At the tip of each drone arm, two flat plates sandwich the clamps that hold the arm's tube. The upper one carries the motor, the lower one a landing foot. We want one part for both places, 16,000 a year, as cheap as possible.

From the motor's axis, x along the arm:

- Clamps lie at x = ±23, each with M3 screws at y = ±17.5.
- The foot's two M3 screws pass at (±23, 0).
- The motor's base is a cross with legs at 45 degrees to the arm. It takes four M3 screws on a 30 mm circle, one in each leg.
- A screw with a 5.7 mm head holds the shaft from below, on the axis. It should be reachable with the motor on its plate.
- The motor pulls up with 50 N and twists with 1.05 N m.

All the holes of both places fit in one pattern, so a single routed part does both jobs. The material is 3 mm phenolic laminate, chosen for price.

As a motor mount, the plate is a short beam on two clamps. Each pair of motor screws pulls with 25 N, 12.4 mm from the clamp's line, which gives 310 N mm. Across the middle, the bore and two slots leave 18 mm of width, so the stress is 310/(18 x 9/6) = 11.5 MPa, far below the laminate's strength.

The outline is 58 x 46 to leave 5.5 to 6 mm from the clamp screws' centres to the edges, and it is waisted to 40 where no screws need the width. A 10 mm bore gives a key its way to the shaft screw. Four slots between the motor's legs take out idle material.

The model, in OpenSCAD:

```openscad
// Tip plate. One plate serves above the tube, under the motor, and below it.

$fn = 96;

SIDES = [1, -1];
M3_CLEAR = 3.2;
ARM_ANGLES = [-45, 45, 135, 225];  // front left, rear left, rear right, front right
PLATE = 3;
CLAMP_PITCH = 46;
CLAMP_SCREWS = 35;
LOBE_WIDE = 46;
CORNER = 5;
TIP_LONG = 58;
TIP_WAIST = 40;
TIP_WINDOW = [6, 10];
TIP_WINDOW_AT = 13.5;
TIP_BORE = 10;
MOTOR_PCD = 30;

// The waisted outline of the plate, which the landing foot shares.
module tip_outline() {
    dip = (LOBE_WIDE - TIP_WAIST) / 2;
    run = CLAMP_PITCH / 2 - 2;
    radius = (run * run + dip * dip) / (2 * dip);
    offset(r = CORNER) offset(delta = -CORNER)
        difference() {
            square([TIP_LONG, LOBE_WIDE], center = true);
            for (s = SIDES)
                translate([0, s * (TIP_WAIST / 2 + radius)])
                    circle(radius, $fn = 480);
        }
}

module window() {
    hull()
        for (s = SIDES)
            translate([0, s * (TIP_WINDOW[1] - TIP_WINDOW[0]) / 2])
                circle(d = TIP_WINDOW[0]);
}

module clamp_holes() {
    for (sx = SIDES, sy = SIDES)
        translate([sx * CLAMP_PITCH / 2, sy * CLAMP_SCREWS / 2])
            circle(d = M3_CLEAR);
}

module key_holes() {
    for (s = SIDES)
        translate([s * CLAMP_PITCH / 2, 0])
            circle(d = M3_CLEAR);
}

module motor_holes() {
    for (angle = ARM_ANGLES)
        rotate(angle)
            translate([MOTOR_PCD / 2, 0])
                circle(d = M3_CLEAR);
}

linear_extrude(height = PLATE)
    difference() {
        tip_outline();
        circle(d = TIP_BORE);
        for (angle = [0, 90, 180, 270])
            rotate(angle)
                translate([TIP_WINDOW_AT, 0])
                    window();
        clamp_holes();
        key_holes();
        motor_holes();
    }
```
